Between a worm wheel and the output gear of a small robot drive, this pinion turns at about 340 rpm on a fixed steel pin 4 mm thick and passes on up to 0.44 N m in both directions. Measured along the pin from the boss it stands on, the output gear's teeth (48, module 1, 20°, axis 29.52 mm away) lie from 0.8 to 8.8 mm, and the worm wheel, 5 mm wide, must be fixed to the pinion between 9.5 and 14.5 mm, where a floor inside its hub stops it. The gearbox is greased once and never again, and 200,000 pinions are needed a year.

The ratio of 4.8 against 48 teeth asks for ten. So few teeth would be undercut at the root, and a profile shift of 0.4 removes nearly all of that. It also fits the given centre distance.

The pinion is its own bearing. I press it from bronze powder, sinter it and fill it with oil, because the gearbox is never greased again. The bore is 4.05 mm. At the peak the output gear pushes with about 94 N (0.44 N m over the base radius of 4.7 mm), and the worm pushes on its wheel, 35.7 mm in pitch diameter, with about 26 N. Even if both pushed the same way, 120 N over 4 × 14.4 mm of bore would be only 2.1 MPa on average.

The teeth run straight through the whole length of 14.4 mm. The lower part meshes, and the upper part serves as a spline for the worm wheel, which is pressed on. One constant section is also just what a powder press makes well. About 2.1 mm of metal is left between bore and tooth root.

The part in OpenSCAD (millimetres):

```openscad
// Pinion. Its teeth run on up into the worm wheel, as a spline; its oil-filled bore runs on the gear pin.
//
// Z runs up along the pin. The boss under the pinion ends at z = 23.5, which leaves 0.1 of end play below the pinion.

$fn = 96;

SPLIT_Z = 35.5;  // the middle of the worm wheel's width
PRESSURE = 20;
GEAR_MODULE = 1;
PINION_TEETH = 10;
PINION_SHIFT = 0.4;
PINION_ANGLE = 30;
WORM_WHEEL_FACE = 5;
PIN_D = 4;
PINION_Z = 23.6;
PINION_PLAY = 0.05;
WORM_WHEEL_TOP = SPLIT_Z + WORM_WHEEL_FACE / 2;
ARC_STEPS = 24;
eps = 0.01;

function polar(r, degrees) = r * [cos(degrees), sin(degrees)];

// An arc from p[0] through p[1] to p[2], without its last point.
function arc(p) =
    let (
        u = p[1] - p[0],
        v = p[2] - p[1],
        d = p[2] - p[0],
        half_sweep = atan2(u.x * v.y - u.y * v.x, u * v),
        centre = (p[0] + p[2]) / 2 + [-d.y, d.x] / (2 * tan(half_sweep)),
        s = p[0] - centre
    )
    [for (i = [0 : ARC_STEPS - 1])
        let (a = 2 * half_sweep * i / ARC_STEPS)
        centre + [s.x * cos(a) - s.y * sin(a), s.x * sin(a) + s.y * cos(a)]];

function involute(r, base_r) =
    let (a = acos(min(base_r / r, 1)))
    tan(a) * 180 / PI - a;

// Involute teeth, one of them centred on +X.
module gear_outline(gear_module, teeth, shift = 0) {
    pitch_r = gear_module * teeth / 2;
    base_r = pitch_r * cos(PRESSURE);
    thick = gear_module * (PI / 2 + 2 * shift * tan(PRESSURE));
    root_r = pitch_r + (shift - 1.25) * gear_module;
    tip_r = pitch_r + (shift + 1) * gear_module;
    radii = [base_r, (base_r + tip_r) / 2, tip_r];
    half = [for (r = radii)
        thick / pitch_r / 2 * 180 / PI + involute(pitch_r, base_r) - involute(r, base_r)];
    step = 360 / teeth;

    polygon([
        for (k = [0 : teeth - 1])
            let (
                rising = [for (i = [0 : 2]) polar(radii[i], k * step - half[i])],
                falling = [for (i = [2 : -1 : 0]) polar(radii[i], k * step + half[i])],
                floor_arc = [
                    falling[2],
                    polar(root_r, (k + 0.5) * step),
                    polar(base_r, (k + 1) * step - half[0])
                ]
            )
            each concat(arc(rising), [rising[2]], arc(falling), arc(floor_arc))
    ]);
}

// The pinion's teeth, with a gap toward the output gear.
module pinion_outline() {
    rotate(PINION_ANGLE + 180 + 180 / PINION_TEETH)
        gear_outline(GEAR_MODULE, PINION_TEETH, PINION_SHIFT);
}

module pinion() {
    difference() {
        translate([0, 0, PINION_Z])
            linear_extrude(height = WORM_WHEEL_TOP - PINION_Z)
                pinion_outline();
        translate([0, 0, PINION_Z - eps])
            cylinder(d = PIN_D + PINION_PLAY, h = WORM_WHEEL_TOP - PINION_Z + 2 * eps);
    }
}

pinion();
```
